A machine-vision camera must hang, looking straight down, under the 15 mm top plate of a fast robot, without shifting after calibration. With the datum at the plate's underside, two M5 × 20 screws come down through the plate, 14 mm apart, and reach 10.5 mm below it; the camera is 29 × 29 × 42 mm, weighs 135 g with its lens, has its top 24 mm below the plate to leave room for its cable, and offers two M3 threads, 4.5 mm deep, in its rear face at 30 and 50 mm below the plate. The air is dry and indoor, and 200 are needed a year.

The load is small, but any play would spoil the calibration. A solid block does better here than a thin bent bracket, so I mill it from 6061: 24 wide, 12 thick and 58 mm long.

The top has two M5 threads 12 mm deep, more than the 10.5 mm that the screws enter. At 14 mm pitch the 24 mm width leaves 2.5 mm outside each thread. The length takes the lower camera screw at 50 mm and leaves 8 mm below it.

The camera lies flat on the front face. Its M3 screws come from behind, with heads sunk 3.2 mm. That leaves 8.8 mm of block, so an M3 × 12 enters the camera by 3.2 mm and can't touch the bottom of its 4.5 mm thread.

CAD program (CadQuery, mm):

```python
"""Camera post. z = 0 is its top; the camera lies on its front."""

import cadquery as cq

PITCH = {2: 0.4, 2.5: 0.45, 3: 0.5, 4: 0.7, 5: 0.8, 6: 1, 8: 1.25}  # ISO metric coarse
TAP_DRILL = {2: 1.6, 2.5: 2.05, 3: 2.5, 4: 3.3, 5: 4.2, 6: 5, 8: 6.8}
CLEAR = {2: 2.4, 2.5: 2.9, 3: 3.4, 4: 4.5, 5: 5.5, 6: 6.6, 8: 9}
COUNTERBORE = {2: (4.3, 2.2), 2.5: (5, 2.7), 3: (6, 3.2), 5: (9.5, 5.5), 6: (11, 6.5), 8: (14, 8.5)}  # diameter, depth, for ISO 4762
RUN_OUT = 3  # pitches of tap drill under a blind thread
SIDES = (1, -1)


def pairs(x, *ys):
    return [(side * x, y) for y in ys for side in SIDES]


CAMERA_DROP = 24
CAMERA_POST, CAMERA_POST_PITCH, CAMERA_SCREWS = (24, 12, 58), 14, (6, 26)  # the screws' depths under the camera's top
CAMERA_POST_HOLES = pairs(CAMERA_POST_PITCH / 2, 0)
DEPTH = {"foot": 11, "fixture": 8, "feeder": 10, "post": 13, "window": 13, "hub": 15, "reducer": 8, "home": 6, "keeper": 6, "box": 7, "chassis": 9, "cover": 7, "camera": 12, "pin": 5.8, "tip": 5.5}


def blind_thread(body, points, d, depth):
    return (
        body.pushPoints(points)
        .hole(d, depth)
        .pushPoints(points)
        .hole(TAP_DRILL[d], depth + RUN_OUT * PITCH[d])
    )


def sunk(body, points, d):
    """A clearance hole with a counterbore for a cap screw."""
    return body.pushPoints(points).cboreHole(CLEAR[d], *COUNTERBORE[d])


width, thickness, height = CAMERA_POST

post = cq.Workplane("XY").rect(width, thickness).extrude(-height)
post = blind_thread(post, CAMERA_POST_HOLES, 5, DEPTH["camera"])

front = cq.Workplane("ZX", origin=(0, thickness / 2, -CAMERA_DROP))
post = sunk(post.copyWorkplane(front), [(-z, 0) for z in CAMERA_SCREWS], 3)

result = post
```
